- Extends the rear end of a bicycle's mudguard, to stop spray that the guard misses. One part fits both the front and the rear guard.
- Guard: polypropylene, 2 mm thick, curved to 276 mm outside radius round the axle. Its section is an arch 58 mm wide and 17 mm deep, with shoulders of 16 mm radius.
- Fixing point: one 4 mm blind rivet, on the centreline, 9.6 mm from the guard's end. Its grip is 4.5 mm in all.
- The tyre runs at 252 mm radius, and the flap must never be drawn into it.
- It gets bent by kerbs, shoes and train steps, and has to spring back. Rain, salt, frost and sun.
- 60,000 a year.

Kerbs and shoes will fold the flap, so it is EPDM rubber, which springs back and stays soft in frost. Compression moulding gives the curved shape in one piece.

With 2 mm taken by the guard, the 4.5 mm rivet leaves 2.5 mm for the flap's wall. The flap copies the guard's arch on the outside and laps over it by 4 degrees, about 19 mm. The arched lap locates it, so a single rivet in a 4.2 mm hole is enough to stop it turning.

Past the guard's end it runs on for about 59 mm and curls outward on a 120 mm radius through 30 degrees. The curl carries the free end away from the tyre, so a knock is less likely to push it in. The arch continues into the tail and stiffens it, while the outline narrows to 38 mm with rounded corners that do not catch.

CAD program (CadQuery, mm):

```python
"""Mud flap."""

from math import atan, cos, pi, radians, sin, tan
import cadquery as cq

FENDER_R = 276
FENDER_HALF = 29
FENDER_DEPTH = 17
FLAP_WALL = 2.5
FLAP_LAP = 4
FLAP = (120, 30)


def crown(grow):
    """Foot, and start and end of the rounded corner, on the right half of the fender's outside, grown by so much."""
    edge, top = FENDER_R - FENDER_DEPTH, FENDER_R + grow
    corner = FENDER_HALF + grow - 0.2 * (FENDER_DEPTH + grow)
    lean = atan(0.2)
    reach = (16 + grow) * tan((pi / 2 - lean) / 2)
    return (
        (FENDER_HALF + grow, edge),
        (corner + reach * sin(lean), top - reach * cos(lean)),
        (corner - reach, top),
    )


def flap_section():
    foot, side, top = crown(FLAP_WALL)
    inner_foot, inner_side, inner_top = crown(0)
    return (
        cq.Workplane("YZ")
        .moveTo(*foot)
        .lineTo(*side)
        .tangentArcPoint(top, relative=False)
        .lineTo(-top[0], top[1])
        .tangentArcPoint((-side[0], side[1]), relative=False)
        .lineTo(-foot[0], foot[1])
        .lineTo(-inner_foot[0], inner_foot[1])
        .lineTo(-inner_side[0], inner_side[1])
        .tangentArcPoint((-inner_top[0], inner_top[1]), relative=False)
        .lineTo(*inner_top)
        .tangentArcPoint(inner_side, relative=False)
        .lineTo(*inner_foot)
        .close()
    )


def flap_body(tail):
    """Laps over the fender's end at -x and curls away from the tyre at +x."""
    axle = FENDER_R + tail[0]
    lap = flap_section().revolve(FLAP_LAP, (0, 0), (-1, 0))
    curl = flap_section().revolve(tail[1], (0, axle), (-1, axle))
    return lap.union(curl)


def make_flap(tail):
    reach, half = (tail[0] - FLAP_WALL) * sin(radians(tail[1])), FENDER_HALF + 4
    outline = (
        cq.Workplane("XY")
        .polyline([(-30, -half), (4, -half), (reach, -19), (reach, 19), (4, half), (-30, half)])
        .close()
        .extrude(2 * FENDER_R)
        .edges("|Z and >X")
        .fillet(14)
    )
    rivet_hole = (
        cq.Workplane("XY", origin=(0, 0, FENDER_R + FLAP_WALL + 1))
        .circle(4.2 / 2)
        .extrude(-5)
        .rotate((0, 0, 0), (0, 1, 0), -FLAP_LAP / 2)
    )
    return flap_body(tail).intersect(outline).cut(rivet_hole)


result = make_flap(FLAP)
```
